- Connects one end of an 18650 cell to a lead; the same piece must serve both ends of the holder.
- Datum: the cell's axis at the holder's end wall, in mm.
- Held flat against the wall by a hollow brass rivet, 2.5 across with a 4.5 head, on the axis.
- The lead passes the wall through a 1.8 hole, 6 to the side and 9.3 below the axis. Its bare strands are soldered to the contact there.
- At the minus end a spring, 6.5 across, is soldered on round the rivet and presses with about 7 N.
- Free space: 9.3 to each side, 11.6 below the axis, 4 above it.
- Current: 2.6 A at most.
- Indoors, handled by pupils; 6,000 a year.

A flat conductor that must take solder is quickest blanked from strip. Brass C260 at 0.3 mm stamps cleanly, and nickel plating keeps it bright and solderable.

A disc 7.5 across gives the 6.5 spring a full seat and stays 0.25 inside the room above. Its 2.6 hole takes the rivet. A tail 3.2 wide runs straight to the lead's hole, where a 1.0 hole takes the strands. The tail's end stays 0.7 above the floor. The corners between disc and tail are rounded by 0.8, so the tail doesn't tear there when it is handled.

The tail's section is 3.2 × 0.3 = 0.96 mm², so 2.6 A makes 2.7 A/mm², which hardly warms it. The piece is flat, so turning it round with the end wall brings the tail to the right place at either end, and one die is enough.

The model, in CadQuery:

```python
"""Cell contact. A disc behind the eyelet, with a solder tail.

The origin is on the cell's axis; z = 0 faces the cell, and the face at z = 0.3 lies against the end wall.
"""

import math
import cadquery as cq

CELL_D = 18.4
HOLDER_FLOOR = 1.5
SADDLE_H = 2.4
CELL_Z = HOLDER_FLOOR + SADDLE_H + CELL_D / 2
CONTACT_T, CONTACT_D = 0.3, 7.5
CONTACT_TAIL = (6, 3.8)  # where the lead is soldered: across, and above the holder's underside
EYELET_HOLE = 2.6
CONTACT_LEAD = (CONTACT_TAIL[0], CONTACT_TAIL[1] - CELL_Z)
CONTACT_LEAD_HOLE = 1
CONTACT_TAIL_W = 3.2

tail = (
    cq.Workplane("XY")
    .center(CONTACT_LEAD[0] / 2, CONTACT_LEAD[1] / 2)
    .slot2D(
        math.hypot(*CONTACT_LEAD) + CONTACT_TAIL_W,
        CONTACT_TAIL_W,
        math.degrees(math.atan2(CONTACT_LEAD[1], CONTACT_LEAD[0])),
    )
    .extrude(CONTACT_T)
)

contact = (
    cq.Workplane("XY")
    .circle(CONTACT_D / 2)
    .extrude(CONTACT_T)
    .union(tail)
    .edges("|Z")
    .filter(lambda e: abs(math.hypot(e.Center().x, e.Center().y) - CONTACT_D / 2) < 0.01 and e.Center().y < -0.1)
    .fillet(0.8)
    .faces(">Z")
    .workplane(origin=(0, 0, 0))
    .hole(EYELET_HOLE)
    .pushPoints([CONTACT_LEAD])
    .hole(CONTACT_LEAD_HOLE)
)

result = contact
```
